- One plate closes each end of a small ball-guide carriage: 4,000 a year.
- It also keeps the carriage on its rail during repair, by catching on the ball cages.
- Datum: rail centre, at the height of the ball centres; z is up.
- Carriage end: two M1.6 threads at 4.9 mm either side, z 3, for screws 3 mm long in threads 2.6 mm deep.
- Around it: a table channel 13.5 mm wide with its floor at z 4.7; housing ledge below at z -1.8.
- Through it: a rail 6.8 mm wide with its top at z 1.6. The plate must pass over it without touching.
- Cages: strips from 3.5 to 4.7 mm either side of centre, z -2.2 to 0.6. A tab below each runs in a notch of the rail, so the cage can't leave it.
- Loads are those of a hand pushing the carriage. Greased, dry surroundings.

Hand forces and a flat shape make this a laser-cut piece. It is 1 mm stainless 304, tumbled to take off the burr, with no coating to chip into the guide.

The plate is an arch over the rail. Its window is 7.4 mm wide and reaches z 1.9, so it clears the rail by 0.3 mm on the sides and above. The legs start 3.7 mm from centre and cover 1 mm of each cage's 1.2 mm thickness. They end at z -1.3, 0.5 mm above the ledge and well below the cages' upper edge.

Outside, 13.2 mm of width and a top at z 4.6 keep it just inside the table's channel. The screws' play in their holes can use up the 0.1 mm above it, and the plate could then hold the table off its seat. So it is pressed down while the screws are tightened, which still leaves about 0.2 mm over the rail.

Two 1.8 mm holes take the M1.6 screws, which reach 2 mm into the carriage. The outline is symmetrical, so one plate serves both ends.

The part in CadQuery (millimetres):

```python
"""End plate, drawn lying flat: x runs across the rail, y is the brief's z, and the thickness runs along z."""

import cadquery as cq

END_Y = 4.9
END_Z = 3
END_T, END_W, END_BOTTOM, END_TOP, END_R = 1, 13.2, -1.3, 4.6, 0.3
END_WINDOW_W, END_WINDOW_TOP, END_HOLE_D = 7.4, 1.9, 1.8
SIDES = (-1, 1)


def end_plate_outline():
    """Corners of the end plate, counter-clockwise."""
    side, window = END_W / 2, END_WINDOW_W / 2
    return [(side, END_TOP), (-side, END_TOP), (-side, END_BOTTOM), (-window, END_BOTTOM),
            (-window, END_WINDOW_TOP), (window, END_WINDOW_TOP), (window, END_BOTTOM), (side, END_BOTTOM)]


plate = (
    cq.Workplane("XY")
    .polyline(end_plate_outline())
    .close()
    .extrude(END_T)
    .edges("|Z")
    .fillet(END_R)
    .faces(">Z")
    .workplane(origin=(0, 0, 0))
    .pushPoints([(s * END_Y, END_Z) for s in SIDES])
    .hole(END_HOLE_D)
)

result = plate
```
